The rotor core of a servo motor is a stack of sheets, 102 mm long in all, and I need the sheet. Datum is the shaft axis.

The core is shrunk onto a steel shaft ground to 48.07. It carries eight magnets round it, in two rows of 51 mm. Each magnet is 27 wide with a flat base, 6.5 thick at the middle, and its crown must lie at radius 41. The magnets are bonded, and must be placed without a fixture. Each drives roughly 1 T into the iron. The field in this core hardly changes as it turns.

Peak torque is 66.8 N m. We build 1,500 motors a year, so expect several hundred thousand sheets.

With a nearly steady field, core loss is small, so 0.5 mm M400-50A is good enough and needs fewer strokes than thinner sheet. That makes 204 sheets a motor and 306,000 a year, so a stamping die is the obvious tool. It cuts bore and outline in one stroke, which keeps them concentric.

The outline is an octagon. A crown at radius 41 less 6.5 of magnet puts each flat 34.5 from the axis. Ribs 1 mm high at the corners leave 27.3 for a 27 mm magnet, so the sheet itself places it.

The bore is 48, which gives 0.07 of interference. Over 102 mm of steel that grips with nearly 3,000 N m at a friction of 0.1, so no key is needed.

Between bore and flat lie 10.5 mm of iron. Half a magnet's flux passes there: 13.5 / 10.5 x 1 T is about 1.3 T, below saturation.

CAD program (OpenSCAD, mm):

```openscad
// Rotor lamination.

$fn = 192;

POLES = 8;
CORE_FLATS = 69;
CORE_BORE = 48;
CORE_RIB = 1;
CORE_SHEET_T = 0.5;
MAGNET_W = 27;

// A flat for each magnet, with a rib at each corner to place it.
module rotor_outline() {
    flat = CORE_FLATS / 2;
    side = MAGNET_W / 2 + 0.15;
    corners = [
        [flat + CORE_RIB, -side],
        [flat, -side],
        [flat, side],
        [flat + CORE_RIB, side]
    ];
    polygon([
        for (k = [0 : POLES - 1], p = corners)
            let (a = k * 360 / POLES)
                [p.x * cos(a) - p.y * sin(a), p.x * sin(a) + p.y * cos(a)]
    ]);
}

linear_extrude(height = CORE_SHEET_T)
    difference() {
        rotor_outline();
        circle(d = CORE_BORE);
    }
```
